Two guide pins pass through a fibre ferrule and must not slide out when the cable is unplugged. This part holds them. Datum, mm: ferrule's rear face x=0, fibre axis y=z=0.
- Pins: Ø0.7 at y=±2.3, each with a Ø0.4 neck from x=0 back to x=-0.27, then a Ø0.7 head.
- Fibre ribbon, 3.1×0.3, leaves along the axis and is already in place.
- Ferrule's rear collar: 7×3.
- Behind it stands a metal wall, open for |y|<2.85 up to z=0.7. The plug pushes the ferrule back with 12 N, through this part, onto that wall.
- Once assembled, the same metal also closes round the collar and this part, 0.1 off their sides and top.
- It goes on from above, after the pins.
- 200,000 a year.

Since ribbon and pins are there first, the part has to be a comb that drops over all three. I blank it in one stroke from 0.25 mm stainless 304; that thickness leaves 0.02 in the necks.

Two slots, 0.5 wide, pass the 0.4 necks and hold the 0.7 heads by 0.1 on each side. They end 0.25 above the axis, just clear of the necks. The middle gap is 3.3 wide, 0.1 a side more than the ribbon. That leaves teeth of 0.4 between gap and slots, 1.6 times the thickness, and a bar 1.2 high across the top.

The outline is 7 x 3, the same as the collar, so the plug's push passes flat through the sheet to the wall on both sides and above the opening. Nothing clips the comb on: the metal 0.1 above it keeps it from lifting off the necks.

The part in CadQuery (millimetres):

```python
"""Pin keeper, drawn flat: x is up, y across, and z runs from the ferrule's rear face back to the wall."""

import cadquery as cq

PLAY = 0.1
COLLAR_W = 7
COLLAR_H = 3
PIN_PITCH = 4.6
PIN_NECK = 0.4
RIBBON_W = 3.1
KEEPER_T = 0.25


def both_sides(corners):
    """The corners of one side, and their mirror image about the u axis."""
    return [(u, -v, *r) for u, v, *r in corners] + corners[::-1]


def keeper_corners():
    """A comb that straddles the ribbon and the necks of both pins: corners (height, across)."""
    top, slot, gap = COLLAR_H / 2, PIN_NECK / 2 + PLAY / 2, RIBBON_W / 2 + 0.1
    pin = PIN_PITCH / 2
    return both_sides([(0.3, gap, 0.15), (-top, gap), (-top, pin - slot), (slot, pin - slot, 0.2), (slot, pin + slot, 0.2), (-top, pin + slot),
                       (-top, COLLAR_W / 2, 0.2), (top, COLLAR_W / 2, 0.2)])


corners = keeper_corners()
keeper = cq.Workplane("XY").polyline([c[:2] for c in corners]).close().extrude(KEEPER_T)
for u, v, radius in (c for c in corners if len(c) == 3):
    keeper = keeper.edges(cq.selectors.NearestToPointSelector((u, v, KEEPER_T / 2))).fillet(radius)

result = keeper
```
